A round silicone belt, 8 mm thick, runs along the roof beside the seam of a roofing welder and holds the upper sheet down; halfway along, a small roller keeps the belt's lower run from lifting, and this part carries that roller. Take the roof and the belt's centre plane as datum. The roller is 26 mm across and 10.5 mm wide, its middle 0.44 mm from the belt plane on the side away from the seam and its axis 21 mm up, and turns on a 6 mm shoulder screw with an M5 thread. The belt's upper run passes with its centre 96 mm up. The machine's floor is 104 mm up. Its two M4 threads lie 15 mm from the belt plane on the side away from the seam, 2 and 14 mm behind the roller's axis. A lump in the sheet can push the roller up with 50 N. On the seam side, room for the strap ends 10 mm from the belt plane, since hot sheet passes there. The shoulder screw's M5 nut, 4.7 mm high, sits on that side too; it and the screw's 9.5 mm thread may stand out above the sheet, but must stay short of the nozzle's shoe, whose 2 mm high edge comes to 16 mm from the belt plane. Yearly need: 300.

One bent strip does this: a flange under the floor and a leg down to the roller. I use 3 mm stainless 304 sheet, because the strap works beside hot air, wet roofs and bitumen, where paint would soon be scraped off.

The leg stands on the seam side with its face 8 mm from the belt plane, inside the 10 mm allowed, and the roller sits against its other face. It is 24 mm wide and ends in a rounded tip 13 mm above the roof. A 5.2 mm hole takes the shoulder screw's thread. The nut reaches 8 + 4.7 = 12.7 mm from the belt plane and the thread's end 8 + 9.5 - 3 = 14.5 mm, which leaves 1.5 mm to the shoe's edge. Both stand above the hot sheet: the nut's lowest corner is 21 - 4.6 = 16.4 mm up, while a 5 mm sheet on the shoe's edge reaches 2 + 5 = 7 mm.

Towards the top the strap widens to 32 mm, backwards only, so that both floor screws find metal. The belt's upper run passes inside the bend, 1 mm clear of the leg and of the flange. A 50 N push acts about 14.6 mm from the screw line: 0.73 N m, or some 21 MPa across the flange between its holes. That is far below the steel's yield. Laser and brake make it with a single bend.

CAD program (FreeCAD, mm):

```python
"""Belt strap. The roof is z = 0, the belt's centre plane x = 69 and the roller's axis y = 120; the seam lies toward -x, and the machine travels toward +y."""

import FreeCAD as App
import Part
from FreeCAD import Vector

SKIN = 1.9
SHEET = 3.04
CLEAR = {3: 3.4, 4: 4.5, 5: 5.5, 6: 6.6, 8: 9, 10: 11}

WIDTH = 110
UNDER = 104
SIDE_T = 12.7  # thickness of the machine's side plate
SIDE_OUT = WIDTH - SKIN
SIDE_IN = SIDE_OUT - SIDE_T
BELT_D = 8
IDLER_X = 61
STRAP_Y, STRAP_W, JOCKEY_D = 120, 24, 26
JOCKEY_Z = BELT_D + JOCKEY_D / 2
STRAP_SCREWS = [(84, STRAP_Y + y) for y in (-14, -2)]

half, knee, tip = STRAP_W / 2, UNDER - 40, JOCKEY_Z - 8


def edge_at(shape, x, y, z):
    """The edge whose middle is nearest to the point."""
    point = Vector(x, y, z)
    return min(shape.Edges, key=lambda e: e.CenterOfMass.distanceToPoint(point))


# the bent sheet
profile = [
    (SIDE_IN - 4, UNDER),
    (IDLER_X, UNDER),
    (IDLER_X, tip),
    (IDLER_X + SHEET, tip),
    (IDLER_X + SHEET, UNDER - SHEET),
    (SIDE_IN - 4, UNDER - SHEET),
]
points = [Vector(x, STRAP_Y + half, z) for x, z in profile]
strap = Part.Face(Part.makePolygon(points + points[:1])).extrude(Vector(0, -(half + 20), 0))
strap = strap.makeFillet(SHEET, [edge_at(strap, IDLER_X + SHEET, STRAP_Y - 4, UNDER - SHEET)])
strap = strap.makeFillet(2 * SHEET, [edge_at(strap, IDLER_X, STRAP_Y - 4, UNDER)])

# its outline, seen along X
profile = [
    (STRAP_Y - half, tip),
    (STRAP_Y + half, tip),
    (STRAP_Y + half, UNDER),
    (STRAP_Y - 20, UNDER),
    (STRAP_Y - 20, knee + 20),
    (STRAP_Y - half, knee),
]
points = [Vector(IDLER_X, y, z) for y, z in profile]
outline = Part.Face(Part.makePolygon(points + points[:1])).extrude(Vector(SIDE_IN - IDLER_X, 0, 0))
middle = (IDLER_X + SIDE_IN) / 2
outline = outline.makeFillet(
    half - 2, [edge_at(outline, middle, y, tip) for y in (STRAP_Y - half, STRAP_Y + half)]
)
strap = strap.common(outline)

# holes for the floor screws and for the roller's (the jockey's) screw
screws = [
    Part.makeCylinder(CLEAR[4] / 2, SHEET, Vector(x, y, UNDER - SHEET))
    for x, y in STRAP_SCREWS
]
jockey = Part.makeCylinder(5.2 / 2, SHEET, Vector(IDLER_X, STRAP_Y, JOCKEY_Z), Vector(1, 0, 0))

result = strap.cut(screws + [jockey])
Part.show(result)
```
